Design the upper housing of a quadcopter's slide-on battery; 150 a year. Datum: the centre of the frame's underside, x to the left.

- Rail: a dovetail 34 mm wide at the frame, 39.6 mm wide from 2.8 mm down, and 3.6 mm deep. It runs from x = −40 mm to a stop at +42 mm. Foam pads below it push the pack down.
- The pack slides on from the right, one way round only.
- A latch 12 mm wide drops behind it at x = −46.3 mm, 5.7 mm deep. Its tab sticks out 8 mm and must not be pressed by accident.
- Contents: twelve upright 18.4 × 65 mm cells, 3 across by 4 along, on 22 × 23 mm pitches, with 4.5 mm of foam above and below the front and rear rows only. Left of them, at x = 35 mm, stands a protection board, 80 mm long and 61 mm high; its fuse reaches x = 42.7 mm.
- Two 5 mm leads leave on the left, 34.7 mm down, 28 and 34.5 mm aft of the centre, in a shared silicone grommet.
- A screwed cover closes the bottom.
- Payload posts stand 67 mm fore and aft.
- The full pack weighs 0.6 kg and hangs from the rail when the frame is caught at 10 g; rain.

Two hooks carry the pack on the dovetail's flanks. A 10 g catch puts about 30 N on each. Over 72 mm of hook, 2.5 mm thick, bending stays under 2 MPa; the 0.9 mm roof that the hooks stand on is the weaker place and needs a load test. The hooks flare where they first meet the rail, for entry by feel, and are blind at the other end, so a reversed pack won't slide on.

Sintered PA12 forms hooks and box together without a mould. The body is 92 × 106 mm with 0.9 mm walls. Two ribs, 3 mm deep, cross under the hooks, above the gaps between the cell columns, and stiffen the thin roof.

A square edge gives the latch a firm face. Fins on both sides stand out 9 mm, past the 8 mm tab, and turn a passing thumb away.

At the bottom a skirt laps over the cover, so rain drips off. Four corner columns take its screws. A slot takes the leads' grommet, which fills it, and a 5 mm hole is the vent; a 7.6 mm membrane patch, stuck over it inside, keeps the rain out. Gloss paint covers the outside.

CAD program (CadQuery, mm):

```python
"""Battery case. Its skirt laps over the cover's lip, so that rain drips off; a bead of sealant shuts the lap.

The origin is the centre of the case's top face, 4.19 mm below the frame's underside.
PACK_TOP and HUB_TOP count from the frame's mid-plane, 13.21 mm above that underside.
"""

import cadquery as cq

PILOT = 1.7                                 # for 2.2 mm thread-forming screws
GLUE = 0.04
HUB_H = 12
HUB_T = 1.21
HUB_TOP = HUB_H + HUB_T
RAIL_X, RAIL_STOP, RAIL_HALF, RAIL_H, RAIL_PLAY = (-40, 46), 4, 17, 3.6, 0.35
HOOK_FLARE, HOOK_FLARE_L, HOOK_ROOM, KEY_L, KEY_Y = 2, 10, 0.5, 3, 10
THUMB_W = 12
FIN_T = 1.6
FIN_OUT = 9
FIN_H = 22
PACK_TOP, PACK_W, PACK_L, PACK_H, PACK_CORNER, PACK_WALL = -17.4, 92, 106, 75.6, 10, 0.9
PACK_SEAM = 4.4
PACK_RIM = 7
PACK_PANEL = (62, 54, 0.8)
PACK_PLAY = 0.3
PACK_RIB = (1, 56, 3)                                                  # two under the top
CELL_PITCH = (22, 23)
PACK_SCREWS = [(x, y) for x in (-40.5, 40.5) for y in (-47.5, 47.5)]
PACK_LEADS, PACK_LEAD_Z, LEAD_D, PACK_VENT_Z, PACK_VENT_D = (28, 34.5), -30.5, 5, -57, 5


def pack_block(z, height, inset=0):
    """The pack's outline, extruded upwards from z."""
    return (
        cq.Workplane("XY", origin=(0, 0, z))
        .rect(PACK_W - 2 * inset, PACK_L - 2 * inset)
        .extrude(height)
        .edges("|Z")
        .fillet(PACK_CORNER - inset)
    )


def pack_body(inset):
    panel = (
        cq.Workplane("XY")
        .box(PACK_PANEL[0] - 2 * inset, PACK_L + 2 * (PACK_PANEL[2] - inset), PACK_PANEL[1] - 2 * inset)
        .edges("|Y")
        .fillet(5)
        .translate((0, 0, PACK_RIM + 3 + PACK_PANEL[1] / 2 - PACK_H))
    )
    return (
        pack_block(PACK_RIM - PACK_H, PACK_H - PACK_RIM - inset, inset)
        .faces(">Z")
        .edges()
        .fillet(1.2 if inset else 2)
        .union(panel)
    )


def hook_section(x, side, flare=0):
    """It hangs on the rail's flank."""
    rise, edge, land = -HUB_TOP - PACK_TOP, RAIL_HALF + GLUE + flare, RAIL_H - 0.8 + RAIL_PLAY
    hook = [(land, 0), (land, rise - land), (1.1, rise - 1.1), (1.1, rise - HOOK_ROOM), (RAIL_H + 1.3, rise - HOOK_ROOM), (RAIL_H + 2.3, 0)]
    return cq.Wire.makePolygon([cq.Vector(x, side * (edge + y), z) for y, z in hook], close=True)


nose, tail, side_x, band = RAIL_X[1] - RAIL_STOP - 0.1, RAIL_X[0] - 0.6, -PACK_W / 2, -PACK_PLAY - PACK_WALL
fin = [(side_x + 0.5, 0), (side_x - FIN_OUT, 0), (side_x - FIN_OUT, -4), (side_x + 0.5, -FIN_H)]

skirt = (
    pack_block(PACK_SEAM - PACK_H, PACK_RIM - PACK_SEAM + 1.8, band)
    .faces(">Z")
    .edges()
    .chamfer(1)
    .cut(pack_block(PACK_SEAM - PACK_H, PACK_RIM - PACK_SEAM, -PACK_PLAY))
)

latch_edge = cq.Workplane("XY", origin=(side_x, 0, -2.5)).box(
    2.5, THUMB_W + 2 + 2 * FIN_T, 2.5, centered=(False, True, False)
)      # square edge for the latch
case = pack_body(0).union(skirt).union(latch_edge).cut(pack_body(PACK_WALL))

for s in (1, -1):       # dovetail hooks, flared where they start and blind where they end, so that the pack goes on one way only
    hook = cq.Solid.extrudeLinear(
        hook_section(tail - KEY_L, s), [], cq.Vector(nose - HOOK_FLARE_L - tail + KEY_L, 0, 0)
    )
    flare = cq.Solid.makeLoft([hook_section(nose - HOOK_FLARE_L, s), hook_section(nose, s, HOOK_FLARE)], True)
    key = cq.Workplane("XY", origin=(tail - KEY_L, s * (KEY_Y + RAIL_HALF + RAIL_H) / 2, 0)).box(
        KEY_L, RAIL_HALF + RAIL_H - KEY_Y, -HUB_TOP - PACK_TOP - HOOK_ROOM, centered=(False, True, False)
    )
    # fins that lead a passing thumb clear of the latch's tab
    thumb_fin = (
        cq.Workplane("XZ", origin=(0, s * (THUMB_W + 2 + FIN_T) / 2 + FIN_T / 2, 0))
        .polyline(fin)
        .close()
        .extrude(FIN_T)
    )
    case = (
        case.union(cq.Workplane(obj=hook))
        .union(cq.Workplane(obj=flare))
        .union(key)
        .union(thumb_fin)
    )

ribs = (
    cq.Workplane("XY", origin=(0, 0, -PACK_WALL - PACK_RIB[2]))
    .pushPoints([(-CELL_PITCH[0] / 2, 0), (CELL_PITCH[0] / 2, 0)])
    .rect(PACK_RIB[0], PACK_RIB[1])
    .extrude(PACK_RIB[2])
)
screws = cq.Workplane("XY", origin=(0, 0, PACK_RIM - PACK_H)).pushPoints(PACK_SCREWS)
bosses = screws.circle(3).extrude(9.5)
pilots = (
    cq.Workplane("XY", origin=(0, 0, PACK_RIM - PACK_H))
    .pushPoints(PACK_SCREWS)
    .circle(PILOT / 2)
    .extrude(9.5)
)
case = case.union(ribs).union(bosses).cut(pilots)

# Round both leads of the pack.
outlet = (
    cq.Workplane("YZ", origin=(PACK_W / 2 - 2, sum(PACK_LEADS) / 2, PACK_LEAD_Z))
    .slot2D(PACK_LEADS[1] - PACK_LEADS[0] + LEAD_D + 2, LEAD_D + 2)
    .extrude(4)
)
vent = (
    cq.Workplane("XZ", origin=(0, PACK_WALL - PACK_L / 2 - PACK_PANEL[2] + 2, PACK_VENT_Z))
    .circle(PACK_VENT_D / 2)
    .extrude(4)
)

result = case.cut(outlet).cut(vent)
```
